When the owner lets go of the key, this wheel must hold a wound mainspring of 2.8 N m, and it may run back no more than 25° before it catches. It sits on a 5.5 mm square on the spring's arbor, in a 3.2 mm space between a frame and a cross pin. Seen from the key's end, winding turns it clockwise. A sprung click, 3 mm thick with a nose rounded to 0.8 mm, pivots 16 mm to the left of the arbor's axis and 22 mm below it; it meets the wheel at the left, 11.9 mm from the axis, and pushes upward. The space round the arbor is free to a radius of 18 mm. The wheel clicks past at every winding for decades; we need 24 a year.

The click carries 2.8 / 0.0119 = 235 N on one tooth, and its nose scrapes over every tooth at each winding. That calls for a hard skin on a tough core, so I mill the wheel from flat 16MnCr5, broach its square and case-harden it.

Eighteen teeth give a run-back of at most 20°. Their holding faces are radial, and the rounded roots leave them flat from 11.6 to 13 mm radius, so the nose lands on the flat, just outside the rounding. The long backs slope gently and lift the click with little effort.

The roots are rounded to 0.76 mm, which suits a small cutter and avoids a sharp corner in hardened steel. Just above that rounding a tooth is about 1.7 mm thick, so shear is 235 / (3 × 1.7) = 46 MPa.

The wheel is 3 mm thick, as wide as the click, with 0.2 mm of end play. The square hole is 5.6 mm, to slide on by hand.

CAD program (FreeCAD, mm):

```python
"""Ratchet wheel."""

import math
import FreeCAD as App
import Part
from FreeCAD import Vector


def polar(r, angle):
    return Vector(r * math.cos(math.radians(angle)), r * math.sin(math.radians(angle)), 0)


def outline(*points):
    """A closed face through the points."""
    return Part.Face(Part.makePolygon(list(points) + [points[0]]))


SQUARE = 5.5
SQUARE_PLAY = 0.1
RATCHET_TEETH = 18
RATCHET_R = 13
RATCHET_ROOT = 10.5
LEVER_T = 3
RATCHET_SQUARE = SQUARE + SQUARE_PLAY

pitch = 360 / RATCHET_TEETH
teeth = outline(*[polar(r, pitch * k) for k in range(RATCHET_TEETH) for r in (RATCHET_R, RATCHET_ROOT)])
ratchet = teeth.extrude(Vector(0, 0, LEVER_T))
roots = [e for e in ratchet.Edges if math.hypot(e.CenterOfMass.x, e.CenterOfMass.y) < RATCHET_ROOT + 0.1]
ratchet = ratchet.makeFillet(0.76, roots)
ratchet = ratchet.cut(Part.makeBox(RATCHET_SQUARE, RATCHET_SQUARE, LEVER_T + 2,
                                   Vector(-RATCHET_SQUARE / 2, -RATCHET_SQUARE / 2, -1)))

result = ratchet
Part.show(result)
```
